This cover closes the right flank of a benchtop laboratory robot. It carries no machine load, only the odd leaning hand. Measure y outward from the machine's centre plane, x back from its front and z up from the bench.

- Outer face at y = 270; case top at z = 450, underside at z = 22. Outside corners are R30 above and R38 below.
- The flush roof sheet ends at y = 229.7.
- A hinged hood has its rear edge at x = 415 and its lower edge at z = 94, joined by an R49 corner. It must not rub.
- The front sill ends on an arc of R827 about x = 880, z = 236.
- The back plate's outer face is at x = 627; hide its edge.
- Inner bulkheads follow the case outline 5.5 mm inside it.
- Screws from inside hold the cover by five ABS blocks. These are separate parts, bonded to the flat of its inner face, so the sheet itself needs no holes.
- Surfaces are wiped with ethanol.
- 300 a year.

The cover is over 560 mm long, and 300 a year will not repay a mould of that size. Every bend runs front to back, so flat ABS sheet can be cut and bent hot over a form, then painted.

The bulkheads leave 5.5 mm. I use 5 mm sheet, which keeps 0.5 mm free. Its inside bend radii are 25 and 33 mm, at least five thicknesses.

One piece wraps from y = 230.3 on the roof, down the side and round the lower corner. That leaves 0.6 mm to the roof sheet. Beside the hood, the edge runs at x = 417 and z = 92 with an R51 corner concentric with the hood's. The seam is therefore an even 2 mm. The front end follows an R825 arc, again 2 mm from the sill. At the back the sheet runs to x = 630, 3 mm past the back plate.

CAD program (CadQuery, mm):

```python
"""Right panel. Origin, x and z are the brief's, but outward is -y here."""

import math

import cadquery as cq

WIDTH, DEPTH, HEIGHT, BOTTOM = 540, 630, 450, 22
SKIN = 5
TOP_R, LOW_R, SEAM_R = 30, 38, 50
BOW_R, BOW_Z = 880, 236  # the front is one arc, foremost at this height
SEAM, SEAM_X, SEAM_Z, SILL_SET = 2, 416, 93, 54
SEAM_Y = 230  # the roof is butted to the bent sides


def bow_x(z, behind):
    """The front arc's x at a height, set back from the foremost point."""
    return BOW_R - math.sqrt((BOW_R - behind) ** 2 - (z - BOW_Z) ** 2)


def section():
    """The case, rounded as seen from the front."""
    return (
        cq.Workplane("XY", origin=(-1, 0, BOTTOM))
        .box(DEPTH + 2, WIDTH, HEIGHT - BOTTOM, centered=(False, True, False))
        .edges("|X and >Z")
        .fillet(TOP_R)
        .edges("|X and <Z")
        .fillet(LOW_R)
    )


def draped(prism):
    """A sheet bent to the case's section, trimmed square to a side outline."""
    block = section().intersect(prism)
    # the outer faces all run to the rear
    skin = block.faces("not (>X or >Y)").filter(lambda f: f.BoundingBox().xmax > DEPTH - 1)
    parts = [cq.Solid.makeSolid(face.thicken(-SKIN).Shells()[0]) for face in skin.vals()]
    return cq.Workplane(obj=parts[0].fuse(*parts[1:])).solids()


def side_panel():
    behind = SILL_SET + SEAM / 2
    x, z, r = SEAM_X + SEAM / 2, SEAM_Z - SEAM / 2, SEAM_R + SEAM / 2
    outline = (
        cq.Workplane("XZ", origin=(0, -(SEAM_Y + 0.3), 0))
        .moveTo(bow_x(0, behind), 0)
        .lineTo(DEPTH, 0)
        .lineTo(DEPTH, HEIGHT + 1)
        .lineTo(x, HEIGHT + 1)
        .lineTo(x, z + r)
        .tangentArcPoint((-r, -r), relative=True)
        .lineTo(bow_x(z, behind), z)
        .threePointArc((bow_x(z / 2, behind), z / 2), (bow_x(0, behind), 0))
        .close()
    )
    return draped(outline.extrude(WIDTH))


result = side_panel()
```
